- Presses a sliding PTFE cap outward against the walls of a small rotary oil actuator. It doesn't slide itself.
- All sizes are from the shaft's axis and the chamber's mid-plane.
- It lies in a U-shaped groove 3.8 mm wide. The groove's floor is at radius 15.7 mm at the vane's tip and 9.2 mm either side of the mid-plane.
- The chamber's walls are 2.8 mm beyond that floor. The cap fills the outer 1.2 mm, and its inner corners have a radius of 1.65 mm.
- Both legs of the U end at radius 12.8 mm, against the shaft's steel hub. Only the cap's ends meet other seals there.
- Mineral hydraulic oil at 21 MPa, from either side.
- Eight a year. Half of them lie in a groove of the same width and depth in the chamber's fixed wedge, turned to face the shaft's hub. Along the hub, that groove has a 1.65 mm radius between its floor and each side, so only 0.5 mm of the floor's width is flat.

NBR stands mineral oil and comes as sheet. For eight pieces a year a laser cuts the U straight from 2 mm sheet, with no mould.

The cap leaves 1.6 mm of height. I make the strip 2 mm high, so it is squeezed by 0.4 mm, a fifth: enough to press the cap out before the oil pressure helps.

Rubber changes shape but not volume, so it needs room to spread. The 2 × 2 mm section fills 4 of the 6.1 mm² behind the cap in the vane, about two thirds.

The wedge sets the sheet's thickness, for its rounded floor along the hub leaves only 4.9 mm² behind the cap. A strip from 2.5 mm sheet has 5 mm², so the rubber would jam the cap against the hub. From 2 mm sheet it fills about four fifths of that room.

The U is 22.4 mm across, and its legs run from the tip back to radius 12.8 mm. Its inner corners are sharp, like those of the groove's floor. The outer ones have a 2 mm radius, which keeps the strip 2 mm high round the bend and under the cap's rounded corners.

The model, in FreeCAD:

```python
"""Small vane seal."""

import FreeCAD as App
import Part
from FreeCAD import Vector

CHAMBER = 12
HUB_SEAL_WIDE = 2.3                                       # an L of PTFE in the corner between the hub's end and the shaft
VANE_GROOVE = (3.8, 2.8)
VANE_SEAL = (2, 2)                                        # sheet's thickness, height; 2.5 mm sheet would overfill the wedge's rounded groove

bore = 18.5
land = 10.5
hub = land + HUB_SEAL_WIDE                                # flush with the hub seals' rims, on which the vane's and the abutment's seals end

# The U round the vane, from the floor of its groove to the seal's height over it
thick, high = VANE_SEAL
tip, side = VANE_GROOVE[1] - bore, CHAMBER - VANE_GROOVE[1]

outer = Part.makeBox(-hub - (tip - high), 2 * (side + high), thick, Vector(tip - high, -side - high, 0))
corners = [e for e in outer.Edges
           if abs(e.CenterOfMass.x - (tip - high)) < 1e-4 and abs(e.CenterOfMass.z - thick / 2) < 1e-4]
outer = outer.makeFillet(high, corners)
inner = Part.makeBox(-tip, 2 * side, thick, Vector(tip, -side, 0))
seal = outer.cut(inner).removeSplitter()

result = seal
Part.show(result)
```
